This bar pulls hollow-shank tools into a spindle. A camshaft crossing the spindle moves it about 3 mm in all, 2.2 forward and the rest back from its nominal clamped place. Distances run forward, toward the tool, from the camshaft's axis, with the bar in that place.

- Spindle bore: 25 mm, from 20.7 behind to 16 ahead.
- Camshaft: eccentric 14.76 mm with 1.6 throw; locking flank 16.96 mm, which pulls the bar back and trims the eccentric's top to 8.94 mm from the camshaft's axis. On one side its 18 mm journal begins 9.5 mm from the spindle's axis, with a 0.8 mm radius at its foot.
- Six claws: feet with a 13 mm bore at 18.5 to 20.3, flared at 45° behind that to 17.5 mm at 16.3; inner faces at 35°, from radius 8 at 31.4 to 9.8.
- Tool: 21 mm bore, floor at 41.5. Fully forward, the bar must push the tool off by 0.5 mm.

Pull is up to 35 kN, for about 100,000 clampings. Coolant reaches the front and must not reach the cam.

At 35 kN a joint between bar and wedge would be the weak point, so it is all one piece: S7, turned, hardened and ground, with the window finished by wire.

The 12 mm stem carries 35,000 / 113 = 310 MPa and clears the claws' feet by 0.5 mm. Radii of 3 mm ease both its ends. Beside the window about 107 mm² is left, or 330 MPa on average. The peaks are several times higher, so the window's ends and the stem's root are polished.

The head is 20.4 mm across, 0.3 mm clear of the tool's bore all round, and bumps the tool off by 0.53 mm. At its forward stop, 10° past dead centre, the eccentric bears on the window's rounded end. Its centre is then 1.6 cos 10° = 1.58 mm ahead of the camshaft's axis and 0.1 mm to the side of that end's centre, which the 0.12 mm of play lets trail by √(0.12² - 0.1²) = 0.07 mm. The end's centre started 0.68 mm behind the axis, so the bar moves 1.58 + 0.68 - 0.07 = 2.19 mm forward, which takes the head from 39.84 to 42.03. The window's rear wall is hollow, with a 10.5 mm radius, so the cam's flank bears on a closer fit than on a flat. Flats 9.3 mm from the axis clear the large journal; the second flat keeps the pull centred. An O-ring groove at the front of the body stops coolant.

CAD program (OpenSCAD, mm):

```openscad
// Drawbar, in its nominal clamped place. z runs along the spindle and rises to the rear,
// away from the tool; the camshaft's axis lies at z = CAM_X, the spindle's face at NOSE.

$fn = 180;
EPS = 0.01;

FIT = 0.04;
NOSE = -59;
TOOL_FLOOR = 10;
BUMP = 0.5;
// the eccentric meets the window's end OVER degrees past each dead centre
CAM_X = -7.5;
THROW = 1.6;
OVER = 10;
TO_STOP = 75;
ECCENTRIC_D = 14.8;
ECCENTRIC_AT = THROW * [cos(TO_STOP - OVER), sin(TO_STOP - OVER)];
// the window's rear wall is hollow
WINDOW_R = 7.5;
WALL_R = 10.5;
WINDOW_X = ECCENTRIC_AT[0];
WINDOW_PLAY = WINDOW_R - (ECCENTRIC_D - FIT) / 2;
WINDOW_ENDS = [WINDOW_PLAY - FIT / 2 - THROW * sin(OVER), THROW - WINDOW_PLAY + 0.05];
DRAW_RANGE = [WINDOW_X - THROW, WINDOW_X + THROW];
CAM_CHEEK = 9.5;
CHEEK_R = 0.8;
BAR_D = 25;
BAR_FRONT = -21;
BAR_CHEEK = -17.5;
BAR_BACK = 12;
BAR_FLAT = CAM_CHEEK - 0.2;
BAR_GLAND = (BAR_FRONT + BAR_CHEEK) / 2;
STEM_D = 12;
STEM_R = 3;
WEDGE_ANGLE = 35;
WEDGE_START = -36;
HEAD_D = 20.4;
HEAD_FRONT = NOSE + TOOL_FLOOR - BUMP + DRAW_RANGE[1] - WINDOW_PLAY;  // fully open, the head bumps the tool off its taper


// A line of [r, z] corners; a third number chamfers that corner.
function chamfered(points) = let (n = len(points)) [
    for (k = [0 : n - 1])
        let (p = points[k], corner = [p[0], p[1]])
        each len(p) == 2 ? [corner] : [
            for (other = [points[(k + n - 1) % n], points[(k + 1) % n]])
                let (way = [other[0], other[1]] - corner)
                corner + way * p[2] / norm(way)
        ]
];

// An O-ring groove in a shaft of diameter d, z rising.
function gland(d, at, cord, squeeze = 0.2) =
    let (root = d / 2 - (1 - squeeze) * cord, half = cord * 2 / 3)
    [[d / 2, at - half], [root, at - half], [root, at + half], [d / 2, at + half]];

function on_wedge(r) = [r, WEDGE_START - (r - STEM_D / 2) / tan(WEDGE_ANGLE)];

function arc(centre, r, from, to) = let (steps = ceil(abs(to - from) / 4)) [
    for (i = [0 : steps])
        let (angle = from + (to - from) * i / steps)
        centre + r * [cos(angle), sin(angle)]
];

BAR_GROOVE = gland(BAR_D - FIT, BAR_GLAND, 1.5, 0.17);
BAR_OUT = chamfered([
    [0, HEAD_FRONT],
    [HEAD_D / 2, HEAD_FRONT, 1],
    on_wedge(HEAD_D / 2),
    each arc([STEM_D / 2 + STEM_R, WEDGE_START + STEM_R * tan(WEDGE_ANGLE / 2)], STEM_R, 180 + WEDGE_ANGLE, 180),
    each arc([STEM_D / 2 + STEM_R, BAR_FRONT - STEM_R], STEM_R, 180, 90),
    [(BAR_D - FIT) / 2, BAR_FRONT],
    each BAR_GROOVE,
    [(BAR_D - FIT) / 2, BAR_BACK, 0.8],
    [0, BAR_BACK]
]);

// The path of the eccentric's centre, in the camshaft's plane.
PATH_R = WALL_R - WINDOW_R;
PATH_HALF = (WINDOW_ENDS[1] - WINDOW_ENDS[0]) / 2;
PATH_ANGLE = asin(PATH_HALF / PATH_R);
PATH = arc([WINDOW_X - PATH_R * cos(PATH_ANGLE), WINDOW_ENDS[0] + PATH_HALF], PATH_R, -PATH_ANGLE, PATH_ANGLE);


// Stands a cutter on the camshaft's axis: its z along x, its x along the spindle.
module on_cam_axis() {
    translate([0, 0, CAM_X]) rotate([180, -90, 0]) children();
}

// The path of the eccentric's centre, grown by its radius.
module window(h, r1, r2) {
    hull()
        for (p = PATH)
            translate(p) cylinder(h = h, r1 = r1, r2 = r2);
}

difference() {
    rotate_extrude() polygon(BAR_OUT);

    on_cam_axis()
        translate([0, 0, -BAR_D]) window(2 * BAR_D, WINDOW_R, WINDOW_R);

    for (side = [0, 1]) mirror([side, 0, 0]) {
        // chamfers: one clears the radius at the large journal, the other keeps the pull centred
        on_cam_axis()
            translate([0, 0, BAR_FLAT - CHEEK_R * 2])
                window(3 * CHEEK_R, WINDOW_R - CHEEK_R, WINDOW_R + 2 * CHEEK_R);

        // flats: one clears the large journal, the other balances it
        translate([BAR_FLAT, -BAR_D / 2, BAR_CHEEK])
            cube([BAR_D, BAR_D, BAR_BACK - BAR_CHEEK + EPS]);
    }
}
```
